The operator's console of a rebar threading machine needs a wall that closes it behind and above and carries the upper edge of its control panel, in open sheds with dust, wet scale and rough handling, for 400 machines a year. Measured from the console's front foot on the deck, the floor plate ends 142 mm back, and the plane on which the panel's seal lies rises at 52 degrees for 176 mm from a height of 37, so its upper edge is 108.4 mm back and 175.7 up; two end plates leave 406 mm between them, from 2 to 408 mm along the console. Three M5 screws hold the panel from outside, 8 mm below that edge along the slope and 16, 205 and 394 mm from the console's left end, on a foam strip 14 mm wide, and nobody can reach behind it once it is on.

The part has to close two sides and give the panel's seal a firm land. It is one strip of 2 mm DC01 sheet, laser-cut, bent twice and painted, so there is no seam between wall and top for wet scale to creep into.

- **Wall:** it stands behind the floor plate's edge, so the two can be welded along the outside.
- **Top:** 35.6 mm deep, from the wall to the panel's upper edge.
- **Flange:** 17 mm wide and bent down along the slope. It reaches 3 mm past the 14 mm strip.
- **Threads:** 2 mm of sheet holds only two and a half turns of M5 (pitch 0.8), and a loose nut could not be reached. Three holes of 6.4 therefore take pressed-in nuts. At 8 mm from the edge, their 8.7 mm bodies still clear the bend.
- **Length:** 406 mm, to fit between the end plates.

CAD program (FreeCAD, mm):

```python
"""Console back."""

import FreeCAD as App
import Part
from FreeCAD import Vector
from math import cos, radians, sin, tan

SHEET = 2
CONSOLE_L = 410
CONSOLE_D = 144
CONSOLE_LIP, SLOPE, SLOPE_L, SLOPE_FLANGE = 37, 52, 176, 17
FACE_SCREWS = [(x, s) for x in (16, CONSOLE_L / 2, CONSOLE_L - 16) for s in (8, SLOPE_L - 8)]
CLINCH = {4: (5.4, 7.9, 2), 5: (6.4, 8.7, 2), 6: (8.7, 11, 4)}  # hole, body, height

SLOPE_WAY = Vector(0, cos(radians(SLOPE)), sin(radians(SLOPE)))
SLOPE_OUT = Vector(0, -SLOPE_WAY.z, SLOPE_WAY.y)
CONSOLE_KNEE = Vector(0, 0, CONSOLE_LIP)
CONSOLE_TOP = CONSOLE_KNEE + SLOPE_WAY * SLOPE_L


def round_bends(shape, corners, radius):
    """Fillet the edges along x that pass through the corners."""
    edges = [
        e for e in shape.Edges
        if any(e.CenterOfMass.distanceToPoint(Vector(CONSOLE_L / 2, c.y, c.z)) < 0.01 for c in corners)
    ]
    return shape.makeFillet(radius, edges)


# Sheet section, outside then inside
flange_end = CONSOLE_TOP - SLOPE_WAY * SLOPE_FLANGE
outer = [Vector(0, CONSOLE_D, CONSOLE_TOP.z), CONSOLE_TOP]
inner = [
    Vector(0, CONSOLE_D - SHEET, CONSOLE_TOP.z - SHEET),
    CONSOLE_TOP + Vector(0, SHEET * tan(radians(SLOPE / 2)), -SHEET),
]
points = [
    Vector(0, CONSOLE_D, 0),
    *outer,
    flange_end,
    flange_end - SLOPE_OUT * SHEET,
    *inner[::-1],
    Vector(0, CONSOLE_D - SHEET, 0),
]
section = Part.Face(Part.makePolygon(points + points[:1]))
section.translate(Vector(SHEET, 0, 0))
back = section.extrude(Vector(CONSOLE_L - 2 * SHEET, 0, 0))

# Bends with an inside radius of the sheet's thickness
back = round_bends(back, outer, 2 * SHEET)
back = round_bends(back, inner, SHEET)

# Clinch nut holes in the sloping flange
holes = [
    Part.makeCylinder(
        CLINCH[5][0] / 2,
        SHEET + 2,
        CONSOLE_KNEE + Vector(x, 0, 0) + SLOPE_WAY * s - SLOPE_OUT * (SHEET + 1),
        SLOPE_OUT,
    )
    for x, s in FACE_SCREWS[1::2]
]

result = back.cut(holes)
Part.show(result)
```
